On the side of a robot's shoulder and elbow, the screws that hold the gear lie in a round recess. It needs a lid that keeps dirt out and looks tidy.

- Recess Ø100, 9 mm deep, at the elbow in a flat face of at least Ø120. At the shoulder the flat ends about 41 mm below the recess's middle; from there the casting falls away, by 1.2 mm at the recess's lowest edge and by nearly 3 mm at Ø118.
- An M5 thread in the middle of its floor; one screw is to hold the lid.
- Eight screw heads stand in the recess: at the shoulder Ø13 on a Ø56 circle, with their tops 10 mm above its floor; at the elbow smaller, lower and further in.
- The lid must centre itself and come off with a hex key.
- Coolant splash, knocks from sleeves and workpieces.
- Two per robot: 3,000 a year.

A domed lid with a lip and a boss comes out of a simple two-part mould in one shot, and 3,000 a year carries that mould. ABS is tough enough for knocks.

The lid is Ø118 and overlaps the recess by 9 mm all round. A lip of Ø99.4, 2.5 mm deep, centres it. The dome rises 7 mm with a 2.5 mm wall at the middle, so it passes more than 1.5 mm above the screw heads, which stand 1 mm out of the recess.

One central screw would press the dome flat, so a boss reaches 9 mm down to the recess's floor and takes the clamping force. The boss and its hole taper slightly, to leave the mould.

At the shoulder the lid needs a full flat of Ø120, as at the elbow. The designer of the shoulder's casting is asked to fill it out at the bottom by up to 3 mm, measured at the machined face. Without this the lid's rim stands up to 3 mm off the casting there, and only 1.3 mm of the lip is left in the recess, so splash gets under it and a sleeve can catch. With it the Ø118 rim lies on the flat all round, 1 mm inside its edge, and the lip sits in the recess by its whole 2.5 mm.

CAD program (build123d, mm):

```python
"""Cap."""

from functools import cache
from build123d import *

CLEARANCE = {2.5: 2.9, 3: 3.4, 4: 4.5, 5: 5.5, 6: 6.6, 8: 9, 10: 11}
CAP_D, CAP_DOME, CAP_WALL, CAP_RECESS = 118, 7, 2.5, (100, 9)


def cap_profile():
    """The inside of the dark cap, from its rim to its screw hole: locating lip, and a boss that reaches down to the recess's floor."""
    lip, top = CAP_RECESS[0] - 0.6, CAP_DOME - CAP_WALL
    return [(CAP_D, 0), (lip, 0), (lip - 0.4, -2.5), (lip - 3.2, -2.5), (lip - 4, 1)], [(11.4, top), (10.6, -CAP_RECESS[1]), (5.9, -CAP_RECESS[1]), (CLEARANCE[5], CAP_DOME), (11, CAP_DOME)]


@cache
def make_cap():
    rim, boss = ([(d / 2, z) for d, z in points] for points in cap_profile())
    with BuildPart() as cap:
        with BuildSketch(Plane.XZ):
            with BuildLine():
                edge = Polyline((CAP_D / 2 - 0.05, 1.6), *rim)
                Polyline(*boss)
                TangentArc(boss[0], rim[-1], tangent=(1, 0))
                TangentArc(boss[-1], edge @ 0, tangent=(1, 0))
            make_face()
        revolve(axis=Axis.Z)
    return cap.part


result = make_cap()
```
